At the elbow of a palletizing arm, a hub swings on a standing shaft of 54.98 mm. I need the piece between the hub's outer bearing and the locknut. Take the back of the bearing's inner ring as zero and measure outward. A lip seal for a 70 mm journal sits in the hub from 2.25 to 12.25 mm, and the hub's face is at 13.25 mm. The nut is M55 x 2 with an outside diameter of 75 mm. It mustn't touch the swinging hub. The bearings slide onto the shaft from this same end, so the shaft can't grow there. Only the nut's clamping force passes through. The place is dusty outside and greased inside. We need 40 a year.

The seal wants a 70 mm journal, but the bearings have to pass over this end of a 55 mm shaft. The journal is therefore a loose ring that goes on after them, and it carries the nut's force as well.

It is turned from C45 and blackened. The bore is 55.1 mm, 0.12 mm over the shaft, so it slides on by hand. The outside is 69.96 mm for the seal's lip. Plain C45 is too soft for that lip: it has about 200 HB, while a lip seal wants at least 45 HRC, and 55 HRC in dust, or the lip wears a groove and lets the dust in. The outside is therefore induction-hardened to at least 55 HRC, about 1 mm deep, and then plunge-ground to 69.96 mm at Ra 0.2 to 0.8 µm, with no spiral marks. At 16 mm long it stands 2.75 mm proud of the hub's face, which keeps the nut off the moving part.

All edges have 1 mm chamfers, and the outer ones lead the seal's lip on. About 1,070 mm² of flat face is left at each end to take the clamping force squarely.

The model, in FreeCAD:

```python
"""Elbow collar."""

import FreeCAD as App
import Part
from FreeCAD import Vector

PLAY = 0.04  # off the shaft, in sliding fits
TAPER_BORE = 55
JOURNAL = 70
COLLAR_T = 16


def ring(bore, d, z0, z1, edge):
    """A ring about z, with all its edges chamfered."""
    base = Vector(0, 0, z0)
    body = Part.makeCylinder(d / 2, z1 - z0, base).cut(Part.makeCylinder(bore / 2, z1 - z0, base))
    return body.makeChamfer(edge, [e for e in body.Edges if isinstance(e.Curve, Part.Circle)])


# outside induction-hardened to at least 55 HRC, 1 mm deep, and plunge-ground to Ra 0.2 to 0.8 for the seal's lip
result = ring(TAPER_BORE + 0.1, JOURNAL - PLAY, 0, COLLAR_T, 1)
Part.show(result)
```
